- Carries the hand controls at the rear of an indoor robot.
- Datum: the robot's middle (y 0) and the floor (z 0).
- It is held by two steel lugs, y 90 to 110 on each side, with M5 threads at y ±100, z 150 and 172.
- Fittings, by thread and head: key switch 16, 19; main switch 22, with a wing 32 long; charge socket 20, 23; emergency stop 22, with a 40 mm mushroom. Fingers need 15 mm between heads.
- Room: z 138 to 185, 224 mm wide. The cover's opening ends at z 181.
- A foot may press the stop with 300 N.
- Hands touch its edges. 400 a year.

Four panel fittings and two lugs ask for a flat plate. I cut it by laser from 3 mm DC01, 220 x 43 mm with 6 mm corners, and tumble it for the sake of hands.

All fittings sit at z 160, so the mushroom reaches from 140 to 180 and stays inside the cover's opening. They stand at y -70, -26, 20 and 68, which leaves at least 16.5 mm between heads. Their holes are 0.3 mm over the thread.

The stop is next to a lug, because a foot bends the plate most in mid-span. With its ends held by the lugs, 300 N gives 300 x 158² x 22 / 180² = 5,085 N mm at the lug's edge. In 2 mm sheet, over 43 x 2² / 6 = 28.7 mm³, that would be 177 MPa. Soft DC01 may yield anywhere from about 140 to 280, so the 300 N alone could leave a slight bend: 2 mm would be up to 37 MPa over. The plate is therefore 3 mm thick, which gives 43 x 3² / 6 = 64.5 mm³ and 79 MPa. A hard kick is still to be tested.

The model, in CadQuery:

```python
"""Switch panel."""

import cadquery as cq

SHEET = 3  # 2 could stay bent after a foot on the stop
CLEAR = {3: 3.4, 4: 4.5, 5: 5.5, 6: 6.6, 8: 9}  # ISO 273, medium
SPIGOT_PLAY = 0.3  # of a fitting's thread in its laser-cut hole, on diameter
REAR_LUG_YS = (90, 110)
HATCH_R = 6
PANEL_Z = (140, 183)
PANEL_SCREW_ZS = (150, 172)
PANEL_PORT_Z = 160
BRAKE_SWITCH, MAIN_SWITCH, CHARGE_SOCKET, REAR_STOP = (-70, 16), (-26, 22), (20, 20), (68, 22)  # y and thread; 16 or more are free between their heads
PANEL_PORTS = [BRAKE_SWITCH, MAIN_SWITCH, CHARGE_SOCKET, REAR_STOP]

PANEL_SCREWS = [(k * sum(REAR_LUG_YS) / 2, z) for k in (-1, 1) for z in PANEL_SCREW_ZS]


def panel(width, heights, t, *holes):
    """A plate across two lugs of the base; its x is the robot's y, and its y the height."""
    plate = (
        cq.Workplane("XY")
        .center(0, sum(heights) / 2)
        .rect(width, heights[1] - heights[0])
        .extrude(t)
        .edges("|Z")
        .fillet(HATCH_R)
    )
    for d, centres in holes:
        plate = plate.cut(cq.Workplane("XY").pushPoints(centres).circle(d / 2).extrude(t))
    return plate


result = panel(2 * REAR_LUG_YS[1], PANEL_Z, SHEET, (CLEAR[5], PANEL_SCREWS), *[(d + SPIGOT_PLAY, [(y, PANEL_PORT_Z)]) for y, d in PANEL_PORTS])
```
